Yearly need: 100,000. The part closes a toy dog's hind paw on the side facing the body. The leg carries the wheel and its drive, and the paw closes round the wheel. All positions are from the wheel's axle, at the middle of the wheel's width.

- Wheel: 22 mm across, 6 mm wide. On its inboard side a gear, 13.3 mm across, reaches to 7.5 mm inboard.
- The paw's outer half meets this part on a plane 2.8 mm inboard at axle height, which leans 4.6° outboard on its way down. It has a boss for a 2.2 × 6.5 mm tapping screw, 14.4 mm behind and 3 mm below, with its face 2.2 mm inboard, and a peg of its own in the leg.
- The leg has a 2.2 mm hole, 8 mm ahead and 1 mm up. It is open toward the body, and its outboard end lies 7.7 mm inboard.
- The leg's shell ends on a seam with rounded bends, and the paw carries on its skin. The seam runs from 7 mm ahead and 15.5 mm up, by 1.5 mm ahead and 1 mm up, then 5 mm behind and 2.5 mm below, to 19 mm behind and 4.4 mm up at the heel, where it turns down toward a point 29 mm behind and 3 mm below until the skin ends.
- The floor is 11 mm below. The sole should clear it by 2 mm or more.
- Screws may show only on this side. The paw belongs to the toy's metallic blue trim.
- A child may tug the paw with 30 N.

This half brings the screw in from the side that nobody sees. A 7.4 mm tower at the heel has a 4.8 mm well, open toward the body. Its floor is 1.4 mm thick, so 5.1 mm of the screw bites in the outer half's boss. A 2.1 mm peg at the toe enters the leg's hole. The screw joins only the paw's halves; this peg and the outer half's tie the paw to the leg. A 30 N tug down at the axle, 8 mm behind the pegs, also levers the toe's edge against the leg about 11 mm above them with 22 N, so each peg takes about 19 N. Some 1.3 mm from its root, that bends it with 24 MPa, and ABS bears about 40.

The shell is moulded ABS with a 1.6 mm wall, painted as trim. The sole sits 8.5 mm below the axle and so clears the floor by 2.5 mm. That leaves little height for the drive gear, whose teeth reach 6.65 mm from the axle, so the inside is cleared to a radius of 7 mm around it, which thins the sole there to about 1.2 mm.

The wheel's slot lies mostly in the outer half. Only a narrow strip is cut here, 0.6 mm clear of the wheel's inboard face.

The model, in build123d:

```python
"""Left rear inner paw.

The origin lies on the hip's axis in the toy's middle plane; X points to the tail, Z up, and the body lies toward +Y.
The middle of the wheel, from which the brief measures, is at (-26, -49, -49).
"""

import math
from bisect import bisect
from functools import cache
from itertools import accumulate
from build123d import *

X = Vector(1, 0, 0)
Y = Vector(0, 1, 0)
LEG_WALL = 1.6  # legs and paws
DRAFT, RIB_DRAFT = 1, 0.7
SHUT_DRAFT = 3  # edges of windows and notches, where the halves of a mould shut on each other
FAR = 150  # reach of a cut that goes through everything
SHOULDER = (2, 65)
HIP = (71, 60)
WHEEL_D, WHEEL_SLOT = 22, 20.6
FRONT = dict(
    axis=SHOULDER, lean=15, parting=(43.5, 0.08), dome=(23.3, 41), fullness=2.6,
    rows=[(-22.5, -1, 3, 1, 1), (-22, -8, 9, 7, 6), (-14, -16, 22, 8, 16), (2, -22, 23.5, 7, 20), (20, -18, 24.5, 7, 18), (33, -15, 20.5, 8, 15),
          (37, -12, 18, 8, 11), (38.5, -12.5, 23, 9, 15), (46, -11, 28, 10, 14.5), (55, -4, 31.5, 10, 13), (62, -2, 36, 10.5, 12), (68, 10, 34, 8.5, 9), (68.5, 20, 24, 1, 1)],
    facet=((-14, 57), (10, 61.3), (35, 60.5)),  # (way down the leg, y) of the flat on its outside
    dimple=(-26, -44),  # from here on, (x, z) from the axis
    paw=[(-62, -36), (-41, -40, 5), (-31, -54, 8), (-20, -54.5, 12), (-8.5, -50.8, 1), (0, -58), (0, -80), (-62, -80)],
    axle=(-31, -54), wheel_y=48.3, wheel_w=7, forks=(44.2, 52.4), anchor=(-23, -46), peg=(-38.5, -51),  # forks, anchor and peg
    paw_screw=(-46.1, -54), screws=[(0, 15), (-14, -8), (-8, -33)])  # those in the leg
REAR = dict(
    axis=HIP, lean=0, parting=(42, 0.08), dome=(21.2, 39), fullness=2.7,
    rows=[(-20.9, 1, 5, 1, 1), (-20.4, -1, 14, 6, 5), (-13, -10, 23, 6.5, 12), (2, -16, 28, 6, 15), (16, -11, 25.5, 7, 13.5), (26, -6.5, 22, 8, 12),
          (29, -4, 22, 8, 9.5), (30.5, -7, 27, 8.5, 12.5), (37, -3.5, 38, 9, 13), (46, 4.5, 42.5, 9.5, 12), (51, 7, 42, 10, 12), (56.8, 5, 42, 10, 10), (57.2, 13, 34, 6, 6), (57.5, 21, 25, 1, 1)],
    facet=((-16, 51.5), (4, 55.4), (28, 55.4)),
    dimple=(-18.5, -41),
    paw=[(-52, -31), (-33, -33.5, 5), (-27.5, -48, 10), (-21, -51.5, 5), (-7, -44.6, 1), (3, -52), (3, -75), (-52, -75)],
    axle=(-26, -49), wheel_y=49, wheel_w=6, forks=(41.3, 52.4), anchor=(-19, -41), peg=(-34, -48),  # forks, anchor and peg
    paw_screw=(-11.6, -52), screws=[(0, 14), (-15.3, -4), (-3.3, -38)])
LEGS = {"front": FRONT, "rear": REAR}
DIMPLE_R, DIMPLE_DEEP = 25, 0.9
PAW_BOSS = [(7.8, 60), (5.7, 61.6), (2.6, 63)]  # (radius, y) of the steps on a front paw; the first is a half round
PILOT, CLEAR, BOSS_D, WELL_D, TOWER_D, SEAT = 1.7, 2.4, 4.8, 4.8, 7.4, 1.4
FINE = 0.5
WHEEL_TEETH = 24


def blend(rows, times):
    """Smooth rows that follow the guide rows: a cubic B-spline, by subdivision."""
    for _ in range(times):
        halves = [[(u + v) / 2 for u, v in zip(a, b)] for a, b in zip(rows, rows[1:])]
        knots = [[(u + 6 * v + w) / 8 for u, v, w in zip(a, b, c)] for a, b, c in zip(rows, rows[1:], rows[2:])] + [list(rows[-1])]
        rows = [list(rows[0])] + [row for pair in zip(halves, knots) for row in pair]
    return rows


def station(x, y0, y1, z0, z1, above, below, mid, draft):
    """The outline across X at x; fullness 2 is an ellipse. Both halves lean in from mid by the draft."""
    y, half, edges = (y0 + y1) / 2, (y1 - y0) / 2, []
    for high, power in ((z1 - mid, above), (z0 - mid, below)):
        lean = min(math.tan(math.radians(draft)) * abs(high), half / 2)
        fine = []
        for k in range(201):
            c, s = math.cos(k * math.pi / 200), math.sin(k * math.pi / 200) * (k < 200)
            r = (abs(c) ** power + s ** power) ** (-1 / power)
            fine.append(Vector(x, y + (half - lean * s * r) * c * r, mid + high * s * r))
        run = [0, *accumulate((b - a).length for a, b in zip(fine, fine[1:]))]
        spots = [(bisect(run, s := run[-1] * k / 12) - 1, s) for k in range(1, 12)]
        points = [fine[0], *(fine[i] + (fine[i + 1] - fine[i]) * ((s - run[i]) / (run[i + 1] - run[i])) for i, s in spots), fine[-1]]
        ways = [Vector(0, -lean, way * high).normalized() * (run[-1] / 12) for way in (1, -1)]
        edges.append(Edge.make_spline(points, ways, parameters=list(range(13)), scale=False))
    return Wire(edges)


def hull(guides, wall=0, draft=DRAFT, at=Plane.XY):
    """A closed body along X from guide rows (x, y0, y1, z0, z1, above, below, mid), or the room inside its wall."""
    fine = blend(guides, 5)
    rows, start, end = [list(row) for row in fine[::8]], fine[0][0], fine[-1][0]
    for row in rows if wall else []:
        x = row[0] = start + wall + (row[0] - start) * (1 - 2 * wall / (end - start))
        near = [(r, math.sqrt(max(wall ** 2 - (r[0] - x) ** 2, 0))) for r in fine if abs(r[0] - x) <= wall + 1e-6]
        row[1:5] = [max(r[k] + gap for r, gap in near) if k % 2 else min(r[k] - gap for r, gap in near) for k in range(1, 5)]
    return Solid.make_loft([at * station(*row, draft) for row in rows])


def side_view(y=0):
    """Sketch plane with coordinates (x, z), facing left."""
    return Plane((0, y, 0), X, -Y)


def figure(corners):
    """A face through corners (u, v) or (u, v, radius)."""
    with BuildSketch() as sketch:
        with BuildLine():
            Polyline(*[c[:2] for c in corners], close=True)
        make_face()
        for u, v, radius in (c for c in corners if len(c) == 3):
            fillet(sketch.vertices().sort_by_distance((u, v, 0))[0], radius)
    face = sketch.face()
    return face if face.normal_at().Z > 0 else -face


def prism(plane, shape, length, draft=0):
    """Corners or a face, drawn out from the plane; with draft it narrows on the way."""
    face = plane * (shape if isinstance(shape, Face) else figure(shape))
    way = plane.z_dir * length
    return Solid.extrude_taper(face if length > 0 else -face, way, draft) if draft else Solid.extrude(face, way)


def rounded(width, height, radius, u=0, v=0):
    return [(u + a * width / 2, v + b * height / 2, radius)[:3 if radius else 2] for a, b in ((-1, -1), (1, -1), (1, 1), (-1, 1))]


def post(at, way, d, length, draft=0):
    """A round post of diameter d at its start; with draft it grows on the way, with negative draft it narrows."""
    plane, grow = Plane(Vector(at), z_dir=way), length * math.tan(math.radians(draft))
    return Solid.make_cone(d / 2, d / 2 + grow, length, plane) if draft else Solid.make_cylinder(d / 2, length, plane)


def turned(at, way, profile):
    """A body of revolution about way, from corners (radius, distance along)."""
    plane = Plane(Vector(at), z_dir=way)
    return Solid.revolve(Face(Wire.make_polygon([plane.from_local_coords((r, 0, h)) for r, h in profile])), 360, Axis(plane.origin, way))


def pilot(at, way, depth, d=PILOT):
    """A cored hole for a tapping screw."""
    r = d / 2 + 0.05
    return turned(at, way, [(0, 0), (r + 0.3, 0), (r, 0.3), (r - 0.01 * depth, depth), (0, depth)])


def block(x0, x1, y0, y1, z0, z1):
    return Solid.make_box(abs(x1 - x0), abs(y1 - y0), abs(z1 - z0), Plane((min(x0, x1), min(y0, y1), min(z0, z1))))


def rib(way, *limits, draft=RIB_DRAFT):
    """A block that has its size at its free end, and grows by its draft along way."""
    box = block(*limits)
    end = box.faces().sort_by(Axis((0, 0, 0), way))[0]
    return Solid.extrude_taper(-end, way * abs(box.bounding_box().size.dot(way)), -draft)


def reach(body, start, way):
    """How far a line from start runs until it meets the body's surface."""
    start = Vector(start)
    return min(d for p, _ in body.find_intersection_points(Axis(start, way)) if (d := (p - start).dot(way)) > 0)


def tower(joint, way, length=70, rim=1):
    """A screw's sunken seat, and what is cut from it; the screw goes along way through joint, and a rim centres the boss."""
    joint = Vector(joint)
    holes = [post(joint - way * SEAT, -way, WELL_D, length + 5, RIB_DRAFT), post(joint - way * SEAT, way, CLEAR, SEAT)]
    return post(joint + way * rim, -way, TOWER_D, length, RIB_DRAFT), holes + ([post(joint, way, BOSS_D + 0.2, rim, 8)] if rim else [])


def boss(joint, way, room, d=BOSS_D):
    """A boss from joint to the wall of the room, and its pilot hole."""
    depth = reach(room, joint, way)
    return post(joint, way, d, depth + 12, RIB_DRAFT), [pilot(joint, way, round(min(depth - 0.3, 15), 1))]


def within(body, solids):
    """What lies of the solids inside the body."""
    return [part for solid in solids for part in (solid & body).solids()]


def leg_frame(name):
    """X down the leg, Y backward, Z outward, for the left leg about its axis."""
    lean = math.radians(LEGS[name]["lean"])
    return Plane((0, 0, 0), (-math.sin(lean), 0, -math.cos(lean)), -Y)


def parting(name):
    """The plane between inner and outer shell, facing outward."""
    y, slope = LEGS[name]["parting"]
    frame = leg_frame(name)
    return Plane(frame.z_dir * (y + 0.3), frame.x_dir + frame.z_dir * slope, frame.z_dir - frame.x_dir * slope)


@cache
def leg_hull(name, wall=0):
    leg = LEGS[name]
    y, slope = leg["parting"]
    rows = [(s, -front, -back, y + slope * s - inner, y + slope * s + outer, leg["fullness"], leg["fullness"], y + slope * s) for s, back, front, inner, outer in leg["rows"]]
    return hull(rows, wall, 1.5, leg_frame(name))


@cache
def limb(name, wall=0):
    """The leg with the flat on its outside and the dimple at its ankle."""
    leg, frame = LEGS[name], leg_frame(name)
    arc = [(s, y - wall) for s, y in leg["facet"]]
    with BuildSketch() as facet:
        with BuildLine():
            ThreePointArc(*arc)
            Polyline(arc[2], (arc[2][0] + 3, arc[2][1] + 3), (arc[2][0] + 3, 80), (arc[0][0] - 8, 80), (arc[0][0] - 8, arc[0][1]), arc[0])
        make_face()
    x, z = leg["dimple"]
    skin, normal = min(leg_hull(name).find_intersection_points(Axis((x, 0, z), -Y)), key=lambda hit: hit[0].Y)
    with BuildPart() as body:
        add(leg_hull(name, wall))
        add(prism(Plane(frame.y_dir * 50, frame.x_dir, -frame.y_dir), facet.face(), 100), mode=Mode.SUBTRACT)
        with Locations(skin + normal * (DIMPLE_R - DIMPLE_DEEP)):
            Sphere(DIMPLE_R + wall, mode=Mode.SUBTRACT)
    return body.solid()


def paw_zone(name, outer):
    """Where a leg's skin belongs to the paw; a front paw's boss reaches into the ankle."""
    zone = prism(side_view(-72 if outer else -22), LEGS[name]["paw"], -50 if outer else 50, RIB_DRAFT)
    x, z = LEGS[name]["axle"]
    return zone + post((x, -55, z), -Y, 2 * PAW_BOSS[1][0], 17, RIB_DRAFT) if outer and name == "front" else zone


def parting_y(name, point):
    """How far out the parting lies at (x, z)."""
    return reach(parting(name) * figure(rounded(2 * FAR, 2 * FAR, 0)), (point[0], 0, point[1]), -Y)


def leg_side(name, outer):
    """All that lies on one side of the leg's parting."""
    return prism(parting(name), rounded(2 * FAR, 2 * FAR, 0), 60 if outer else -60)


@cache
def limb_shell(name, outer):
    return (limb(name) - limb(name, LEG_WALL)) & leg_side(name, outer)


def left(point, y):
    return Vector(point[0], -y, point[1])


def wheel_room(name):
    leg = LEGS[name]
    inner, outer = leg["forks"]
    side, r, gear = leg["wheel_y"] - leg["wheel_w"] / 2 - 0.6, WHEEL_D / 2 + 0.55, FINE * (WHEEL_TEETH / 2 + 2)
    steps = [(0, side)] if name == "front" else [(0, inner), (gear, inner), (gear + 0.1, side)]
    (x, z), middle = leg["axle"], parting_y(name, leg["axle"])
    slot = [rib(way, x - WHEEL_SLOT / 2, x + WHEEL_SLOT / 2, -end, -middle, z - r - 1, z, draft=SHUT_DRAFT) for way, end in ((-Y, side), (Y, outer))]
    return turned(left((x, z), 0), -Y, [*steps, (r, side), (r + 0.15, middle), (r, outer), (0, outer)]).fuse(*slot)


def paw_joint(name):
    at = LEGS[name]["paw_screw"]
    return left(at, parting_y(name, at) + 0.3)


def paw_boss(wall=0):
    """The stepped round on a front paw."""
    (lip, lip_y), *steps = PAW_BOSS
    axle, start = FRONT["axle"], FRONT["forks"][1] + 0.5 - wall
    step = lambda r, y0, y1: turned(left(axle, 0), -Y, [(0, y0), (r - wall - 0.05, y0), (r - wall - 0.2, y1 - wall - 0.6), (r - wall - 0.8, y1 - wall), (0, y1 - wall)])
    half = step(lip, start, lip_y) & block(-FAR, FAR, 0, -FAR, -FAR, axle[1] - 0.5 - wall)
    return half.solid().fuse(*(step(r, 56, y) for r, y in steps[:1 if wall else 2]))


@cache
def paw(name, outer):
    leg, joint, way = LEGS[name], paw_joint(name), -Y if outer else Y
    fitting, holes = boss(joint, -Y, limb(name, LEG_WALL)) if outer else tower(joint, -Y, 15, rim=0)
    with BuildPart() as cap:
        add(limb_shell(name, outer) & paw_zone(name, outer))
        if outer and name == "front":
            add(paw_boss() - limb(name, LEG_WALL / 2))
            add(paw_boss(LEG_WALL), mode=Mode.SUBTRACT)
        elif name == "front":  # the screw's well runs out toward the toe
            holes.append(rib(Y, joint.X - 10, joint.X, joint.Y + 3.5, -30, joint.Z - WELL_D / 2 + 0.2, joint.Z + WELL_D / 2 - 0.2))
        add(within(limb(name, LEG_WALL / 2), [fitting if outer else fitting - (leg_side(name, True) - limb(name, LEG_WALL + 0.1)), post(left(leg["peg"], leg["forks"][outer]) + way * 0.2, way, 2.1, 12, DRAFT)]))
        add([wheel_room(name), *holes], mode=Mode.SUBTRACT)
    return cap.part


result = paw('rear', False)
```
